This shaft carries a servo motor's torque down to the gear that turns a robot's column. Depths are measured down from the motor's mounting face.

1. Motor shaft: 24 mm, 50 mm long, with a key 8 mm wide that stands 3 mm proud. The motor may give torque only, no side load.
2. Lip seal for a 40 mm track, at 72 to 80 mm.
3. Ball bearing 40 × 68 × 15 at 100 to 115 mm, which locates the shaft.
4. Ball bearing 40 × 62 × 12 at 186 to 198 mm, free to float. A loose spacer fills the gap between the two.
5. Driven wheel: 110 teeth, module 2, 20°, at 208 to 228 mm, with its axis 135 mm away.
6. The shaft goes in from above, through the lower bearing's 62 mm seat.
7. Peak 25.5 Nm, up to 4,600 rpm, in oil.
8. 1,500 a year.

A centre distance of 135 mm at module 2 leaves 25 teeth for the pinion. It is cut in one piece with the shaft, and its 54 mm tip passes the 62 mm seat.

The peak tooth force is 25.5 / 0.025 / cos 20° = 1,085 N, 26 mm below the lower bearing's middle. It bends the solid 40 mm journal with 28 Nm, which is only 4.5 MPa. The tighter place is the top, where the motor's 24 mm bore, its keyway and the broach's relief leave 4 mm of wall, and about 3 mm at the tapered end.

I use 42CrMo4, quenched and tempered before cutting, so the teeth can be finish-hobbed with no later heat to warp them. Only the journal is hardened and ground, for the bearings and the seal. A groove above the upper bearing takes a circlip, and a cone at the top end leads into the seal's lip.

The model, in CadQuery:

```python
"""Input shaft of A1, the axis that turns the column. The shaft lies along z, which points up; the motor's mounting face is at z = 500."""

import math
import cadquery as cq

EDGE = 0.5  # lead-in chamfer
KEY = {24: (8, 3)}  # DIN 6885: width, height over the shaft
BACKLASH = 0.05


def polar(r, angle):
    return r * math.cos(math.radians(angle)), r * math.sin(math.radians(angle))


def lip_lead(d, end):
    """A shaft's end as DIN 3760 asks for a seal's lip: a cone of 20 degrees, z rising."""
    less = round(1.5 + 0.04 * d)
    return [(d, end - 1.4 * less), (d - less, end)]


BEARINGS = {"6008": (40, 68, 15)}
SERVO_SHAFT = 24
A1_MODULE = 2
A1_PINION = 25
A1_MOTOR_Z = 500
A1_WHEEL_Z = 272
A1_BEARING_Z = 385
A1_LOWER_Z = 302
CIRCLIPS = {40: (37.5, 1.85)}  # DIN 471: diameter and width of the groove
A1_SHAFT_TOP, A1_JOURNAL = A1_MOTOR_Z - 12, 40
A1_KEYWAY_Z = A1_SHAFT_TOP - 35


def flank_point(module, teeth, thinner, r, tooth, side):
    """A point of an involute wheel of 20 degrees, with a tooth on +x."""
    pitch, pressure = module * teeth / 2, math.radians(20)
    roll = math.acos(min(pitch * math.cos(pressure) / r, 1))
    half = (math.pi * module / 2 - thinner) / (2 * pitch) + math.tan(pressure) - pressure - math.tan(roll) + roll
    return polar(r, 360 * tooth / teeth + side * math.degrees(half))


def spur_wheel(module, teeth, z0, z1):
    """A spur wheel from z0 to z1."""
    pitch = module * teeth / 2
    base, root, tip = pitch * math.cos(math.radians(20)), pitch - 1.25 * module, pitch + module
    low = max(base, root)

    def flank(r, tooth, side):
        return flank_point(module, teeth, BACKLASH, r, tooth, side)

    wheel = cq.Workplane("XY", origin=(0, 0, z0)).moveTo(*flank(root, 0, -1))
    for k in range(teeth):
        if k:
            wheel = wheel.lineTo(*flank(root, k, -1))
        wheel = (
            wheel.lineTo(*flank(low, k, -1))
            .threePointArc(flank(pitch, k, -1), flank(tip, k, -1))
            .lineTo(*flank(tip, k, 1))
            .threePointArc(flank(pitch, k, 1), flank(low, k, 1))
            .lineTo(*flank(root, k, 1))
        )
    return wheel.close().extrude(z1 - z0)


# diameter, z
wheel_d, wheel_z0, wheel_z1 = A1_MODULE * (A1_PINION + 2), A1_WHEEL_Z - 1, A1_WHEEL_Z + 22
outside = [
    (wheel_d - 2 * EDGE, wheel_z0),
    (wheel_d, wheel_z0 + EDGE),
    (wheel_d, wheel_z1 - EDGE),
    (wheel_d - 2 * EDGE, wheel_z1),
    (44.8, wheel_z1),
    (44.8, A1_LOWER_Z - EDGE),
    (44.8 - 2 * EDGE, A1_LOWER_Z),
    (A1_JOURNAL, A1_LOWER_Z),
    *lip_lead(A1_JOURNAL, A1_SHAFT_TOP),
]
inside = [(25, A1_SHAFT_TOP), (24, A1_SHAFT_TOP - EDGE), (24, A1_SHAFT_TOP - 42), (0, A1_SHAFT_TOP - 42)]
shaft = (
    cq.Workplane("XZ")
    .polyline([(d / 2, z) for d, z in [*outside, *inside, (0, wheel_z0)]])
    .close()
    .revolve(360, (0, 0, 0), (0, 1, 0))
)

# groove in the bore, where the keyway runs out
shaft = shaft.cut(cq.Workplane("XY", origin=(0, 0, A1_KEYWAY_Z - 4)).circle(32 / 2).extrude(4))

# the gaps between the teeth
gaps = (
    cq.Workplane("XY", origin=(0, 0, wheel_z0))
    .circle(A1_MODULE * (A1_PINION + 4) / 2)
    .extrude(wheel_z1 - wheel_z0)
    .cut(spur_wheel(A1_MODULE, A1_PINION, wheel_z0, wheel_z1))
)
shaft = shaft.cut(gaps)

groove, (floor, wide) = A1_BEARING_Z + BEARINGS["6008"][2], CIRCLIPS[40]
shaft = shaft.cut(cq.Workplane("XY", origin=(0, 0, groove)).circle(44 / 2).circle(floor / 2).extrude(wide))

# a keyway on +x
key_wide, key_high = KEY[SERVO_SHAFT]
shaft = shaft.cut(
    cq.Workplane("XY", origin=(0, 0, A1_KEYWAY_Z)).box(
        SERVO_SHAFT / 2 + key_high + 0.3, key_wide, A1_SHAFT_TOP - A1_KEYWAY_Z, centered=(False, True, False)
    )
)

result = shaft
```
